Close the open end of a folded beam on a welding table, and give accessories a place to bolt on. Quantity: 600 a year.

Heights are from a datum on the beam's centreline, 60 mm below its top. The beam is a hat section: 60 mm wide at the top, spreading to 91 mm at its lips, which end 1 mm below the datum. Two 5 mm ribs stand inside it, 50 mm over their outer faces. They meet the plate from 38 mm above to 62 mm below the datum.

Accessories use M10 threads at 0 and ±48 mm in height. When unused, the outer two hold bolts 20 mm long with heads 9.2 mm high. The heads must stay within 25 mm of the beam's end. Inside, behind the upper bolt, a steel bar begins 11 mm from that end.

Slats pass 75 mm above the datum at their lowest. No table load runs through the plate. Expect spatter and dust.

The parked bolts fix the thickness. Through 10 mm of plate, a 20 mm bolt comes out 10 mm behind and clears the bar by 1 mm; through 8 mm it would hit it. In front, plate and head take 19.2 of the 25 mm.

The outline follows what stands behind it. It is 92 mm wide down to just below the beam's lips, so it covers the whole section. From there it tapers, because only the ribs need backing: level with their lower ends it is still about 53 mm wide, over ribs that measure 50. It ends 86 mm below the datum, 36 mm wide before its corners are rounded to 8 mm. The top edge stands 5 mm above the beam, which leaves a ledge for the weld and 10 mm to the slats.

It is laser-cut from S235 and welded on. The three M10 holes are drilled and tapped after welding, so that the heat cannot spoil their threads. The frame is then powder coated, with the threads masked.

The part in CadQuery (millimetres):

```python
"""End plate. Closes the beam's end and takes accessories. Its bolts' heads stay within 25 mm of that end.
Drawn lying flat: y is the height from the datum, and the face at z = 0 is welded to the beam."""

import cadquery as cq

M10 = 10
SHEET, PLATE = 5, 10
FLANGE_RADIUS = 8
FLANGE_BOLT_FAR = 48
END_PLATE_WIDTH, END_PLATE_TIP, END_PLATE_UP, END_PLATE_DOWN = 92, 36, 65, 86
PEAK_BOLTS = [(0, FLANGE_BOLT_FAR), (0, -FLANGE_BOLT_FAR)]
END_PLATE_HOLES = [(0, 0), *PEAK_BOLTS]

half = [(END_PLATE_TIP / 2, -END_PLATE_DOWN), (END_PLATE_WIDTH / 2, -SHEET), (END_PLATE_WIDTH / 2, END_PLATE_UP)]
plate = (
    cq.Workplane("XY")
    .polyline(half + [(-x, y) for x, y in reversed(half)])
    .close()
    .extrude(PLATE)
    .edges("|Z")
    .fillet(FLANGE_RADIUS)
)
holes = cq.Workplane("XY").pushPoints(END_PLATE_HOLES).circle(M10 / 2).extrude(PLATE)

result = plate.cut(holes)
```
